A self-driving robot rests each drive wheel and one swivel caster on a lever that rocks on a pin, so that both stay on the floor. Design the lever; 200 a year. Positions are from the wheel axle, forward and up.

- Gearmotor: bolts to the inboard face; 80 mm pilot, four 6.6 mm flange holes on a 100 mm circle. Its turning flange, 76 mm across, starts 20.5 mm outboard of that face.
- Pivot: 125 forward, in a fork with a 24 mm slot. Two bushes, 22 mm outside, have 30 mm flanges, 2.9 mm thick. Screw heads in the fork rise to 34 below the axle.
- Stop: a 16 mm pin, 40 ahead of the pivot, limits the swing to ±3°.
- Caster: stem 326 forward and 36 inboard of the inboard face, on a 12 mm plate whose underside is 30 up. Its wheels sweep a 74 mm radius, up to 5 above the axle.
- Loads: 1,400 N at the wheel, 900 N at the caster, whose floor contact lies up to 20 from the stem.

Everything lies in one upright plane, so a flat plate does the job: 20 mm S235, laser-cut, then bored, reamed and tapped in one set-up, and turned over only for the second spot-face at the pivot. Twenty leaves 2 mm on each side in the fork's slot, and it gives the M6 threads full depth.

The lower edge runs 24 mm below the axle over the fork, 10 clear of the screw heads. Between 195 and 250 mm forward it climbs to 30 above the axle, over the caster's sweep. The caster plate is welded to the inboard face there.

That weld needs care. The plate's underside is flush with the lever's lower edge, so no fillet fits beneath, and the load pulls the joint open on that side. 900 N at 56 mm from the face is 50 N m; a single fillet on top, 56 mm long with a 5 mm throat, would see some 216 MPa. So the caster plate's designer is asked for a 6 mm bevel along the lower edge of its welded side, to be filled flush, besides the fillet on top. The lever's face stays flat there. The two seams, some 10 mm apart, then see about 18 MPa.

The lever's neck, 250 mm forward, is its weakest section, about 25 mm high. 900 N at 96 mm is 86 N m on 2,130 mm³, or 40 MPa, with some 19 MPa of twist from the caster's offset. The twist grows to about 26 MPa when the caster trails inboard, while the bending falls.

Rolled plate varies in thickness, so both sides are spot-faced 1 mm deep round the pivot. The 18 mm left, with two flanges, fills the slot but for 0.2 mm. The stop hole is 20.2 mm: the pin plus 2.1 mm each way, which is 3° at 40 mm.

The model, in build123d:

```python
"""Rocker. Lies flat, the axle at its origin: x forward, y up."""

from math import cos, radians, sin, tan
from build123d import *

LEAD_IN = 0.5
CASTER_X = 326
CASTER_H = 125
WHEEL_D = 190
AXLE_Z = WHEEL_D / 2
ROCKER_T = 20
ROCKER_SWING = 3
SPOT_FACE_D, SPOT_FACE = 32, 1  # on both sides of the pivot, so that its width doesn't hang on the plate's
PIVOT_X, STOP_ARM, PIN_D, BUSH_D = 125, 40, 16, 22
GEARBOX, GEARBOX_PILOT, GEARBOX_PCD = 90, 80, 100
CASTER_PAD_L = 70
DOWN = (Align.CENTER, Align.CENTER, Align.MAX)


def polar(r, angle, z=0):
    return (r * cos(radians(angle)), r * sin(radians(angle)), z)


def circle_of(pcd, count, z=0, start=None):
    """A bolt circle; it straddles the x axis unless a start is given."""
    return [polar(pcd / 2, (180 / count if start is None else start) + k * 360 / count, z) for k in range(count)]


def from_below(points):
    return [Pos(*point) * Rot(180, 0, 0) for point in points]


def drilled(places, d, depth):
    with Locations(*places), Locations((0, 0, LEAD_IN)):
        Cylinder(d / 2, depth + LEAD_IN, align=DOWN, mode=Mode.SUBTRACT)


STOP_HOLE = round(PIN_D + 2 * STOP_ARM * tan(radians(ROCKER_SWING)), 1)

half, pad = GEARBOX / 2 + 7, CASTER_H - AXLE_Z
tip = CASTER_X + CASTER_PAD_L / 2
with BuildPart() as part:
    with BuildSketch() as outline:
        Polygon((-half, -half), (half, -half), (half + 35, -24), (PIVOT_X + 70, -24), (PIVOT_X + 125, pad), (tip, pad), (tip, pad + 32), (PIVOT_X + 70, half), (-half, half), align=None)
        fillet(outline.vertices(), 10)
    extrude(amount=ROCKER_T)
    for x, d in ((0, GEARBOX_PILOT), (PIVOT_X, BUSH_D), (PIVOT_X + STOP_ARM, STOP_HOLE)):
        drilled([(x, 0, ROCKER_T)], d, ROCKER_T)
    drilled([(PIVOT_X, 0, ROCKER_T), *from_below([(PIVOT_X, 0, 0)])], SPOT_FACE_D, SPOT_FACE)
    drilled(circle_of(GEARBOX_PCD, 4, ROCKER_T), 6, ROCKER_T)

result = part.part
```
